The electrical cabinet of a lathe is a folded shell, open above, below and at the rear, where two doors close it. This part closes it above and completes the rim that the door seals press on.

- Shell: 2 mm steel sheet, 1,546 mm wide inside. From its front wall's inner face to the outer face of its rear lips it is 463 mm. Inside bends have 2 mm radius.
- The lips cover 48 mm from each side wall and lie in one plane. The seals need the same plane between them.
- The seals are 8 mm wide. Their upper run is centred 33 mm below the shell's top edge.
- A post, 60 mm wide and 4 mm thick, stands in the middle of the rear opening, flush with the lips. It ends 40 mm below the top edge.
- The hall's air is oily and must stay out.
- 120 cabinets a year.

Oily air must stay out, so the top is welded into the shell. It is 2 mm DC01, the same thickness as the shell's sheet, which makes the seams easy to weld. Laser cutting and folding need no special tool for 120 a year.

The plate fits between the side walls and lies flush with the shell's top edge. Its four corners are cut out to a 3 mm radius, because sharp corners would foul the shell's 2 mm inside bends.

At the rear one flange turns down, with its outer face in the plane of the lips. It is 1,450 mm long and stops 48 mm short of each side wall, where the lips take over. It is 40 mm high. The seal's lower edge lies 33 + 4 = 37 mm below the top, so 3 mm of flat steel remains under it. The flange's lower edge also meets the end of the post, which is welded there and ties the top to the middle of the opening. The fold keeps the long rear edge straight against the seals.

Beside the flange the plate runs 2 mm past the start of the fold, up to the lips. If it ended where the fold begins, it would stop 4 mm short of the lips' outer face. The lips are 2 mm thick, so a slot 2 mm wide and about 48 mm long would stay open at each rear corner and let the oily air in. A 1 mm slit at each end of the fold parts it from the plate beside it, which stays flat. The weld, run all round, closes the slits and the corner cuts.

The model, in build123d:

```python
"""Cabinet top, where it stands on the lathe: x from the outer face of the shell's left wall, y toward the cabinet's doors, z up from the floor.
The outer face of the shell's front wall lies on y = 1030, its top edge on z = 1650."""

import math
from build123d import *

T = 2  # sheet; bends have an inside radius of one thickness
WIDTH, DEPTH, TOP = 1550, 1030, 1650
CABINET_Y = 1495
CABINET_LIP = 50
X, Y, Z = Vector(1, 0, 0), Vector(0, 1, 0), Vector(0, 0, 1)
CUT = Mode.SUBTRACT


def across(axis, at):
    return {"X": Plane.YZ.offset(at), "Y": Plane.XZ.offset(-at), "Z": Plane.XY.offset(at)}[axis]


def along(axis):
    return {"X": X, "Y": Y, "Z": Z}[axis]


def rect(a0, a1, b0, b1, grow=0):
    """Its edges are numbered: 0 low in b, 1 high in a, 2 high in b, 3 low in a."""
    return [(a0 - grow, b0 - grow), (a1 + grow, b0 - grow), (a1 + grow, b1 + grow), (a0 - grow, b1 + grow)]


def rounds(axis, d, start, end, centres=((0, 0),), mode=Mode.ADD):
    with BuildSketch(across(axis, start)) as section:
        with Locations(*[tuple(c[:2]) for c in centres]):
            Circle(d / 2)
    extrude(section.sketch, end - start, dir=along(axis), mode=mode)


def bores(axis, d, start, end, centres=((0, 0),)):
    rounds(axis, d, start, end, centres, CUT)


def setback(angle, t, r):
    return (r + t if angle > 0 else r) * math.tan(math.radians(abs(angle)) / 2)


def bend_section(at, heading, side, angle, t, r):
    """Section of a bend that turns toward side, where the metal lies; and the point, heading and side after it."""
    centre = at + side * (r + t if angle > 0 else -r)
    hinge = Axis((0, 0, 0), heading.cross(side))
    outer, inner = ([centre + (p - centre).rotate(hinge, angle * k / 2) for k in range(3)] for p in (at, at + side * t))
    edges = [Edge.make_three_point_arc(*outer), Edge.make_line(outer[2], inner[2]), Edge.make_three_point_arc(*inner[::-1]), Edge.make_line(inner[0], outer[0])]
    return Face(Wire(edges)), outer[2], heading.rotate(hinge, angle), side.rotate(hinge, angle)


def leg_section(at, heading, side, length, t):
    return Face(Wire.make_polygon([at, at + heading * length, at + heading * length + side * t, at + side * t]))


def sheet(axis, at, inward, outline, flanges, t=T, r=None):
    """A panel with its outer face at `at` and its metal toward inward (1 or -1). flanges: {edge: [(angle, length), ...]};
    a leg may add how far it stops short of the edge's first and second corner. Box corners meet edge to edge."""
    r, plane, normal, n = r or t, across(axis, at), along(axis) * inward, len(outline)
    corners = [plane.from_local_coords(p) for p in outline]
    ways = [(corners[(k + 1) % n] - corners[k]).normalized() for k in range(n)]
    up = sum((corners[k - 1].cross(corners[k]) for k in range(n)), Vector()).normalized()
    outs = [w.cross(up) for w in ways]
    backs = [setback(flanges[k][0][0], t, r) if k in flanges else 0 for k in range(n)]
    base = [corners[k] - ways[k - 1] * (backs[k] / ways[k - 1].dot(outs[k])) - ways[k] * (backs[k - 1] / ways[k].dot(outs[k - 1])) for k in range(n)]
    solids = [Solid.extrude(Face(Wire.make_polygon(base)), normal * t)]
    for k, legs in flanges.items():
        way, span = ways[k], (corners[(k + 1) % n] - corners[k]).length
        first, last = (base[k] - corners[k]).dot(way), (base[(k + 1) % n] - corners[k]).dot(way)
        point, heading, side = corners[k] - outs[k] * backs[k], outs[k], normal
        for i, (angle, length, *short) in enumerate(legs):
            short = short or (0, 0)
            first, last = max(first, short[0]), min(last, span - short[1])
            closes = [(r - 0.1) * (i == 0 and angle == 90 and not s and j % n in flanges) for s, j in zip(short, (k - 1, k + 1))]
            section, point, heading, side = bend_section(point, heading, side, angle, t, r)
            solids.append(Solid.extrude(section.translate(way * first), way * (last - first)))
            flat = length - setback(angle, t, r) - (setback(legs[i + 1][0], t, r) if i + 1 < len(legs) else 0)
            solids.append(Solid.extrude(leg_section(point + way * (first - closes[0]), heading, side, flat, t), way * (last - first + sum(closes))))
            point += heading * flat
    add(solids)


def cabinet_end(z, inward):
    """Beside the fold the plate runs on to the lips' inner face; a slit parts it from the fold."""
    slit, rear = 1, CABINET_Y - T
    corners = rect(T, WIDTH - T, DEPTH + T, rear)
    fold = rect(CABINET_LIP - slit, WIDTH - CABINET_LIP + slit, rear, CABINET_Y)
    sheet("Z", z, inward, corners[:3] + fold[1:] + fold[:1] + corners[3:], {4: [(90, 40, slit, slit)]})
    bores("Z", 6, z, z + inward * T, corners)  # clears the shell's bends


with BuildPart() as top:
    cabinet_end(TOP, -1)

result = top.part
```
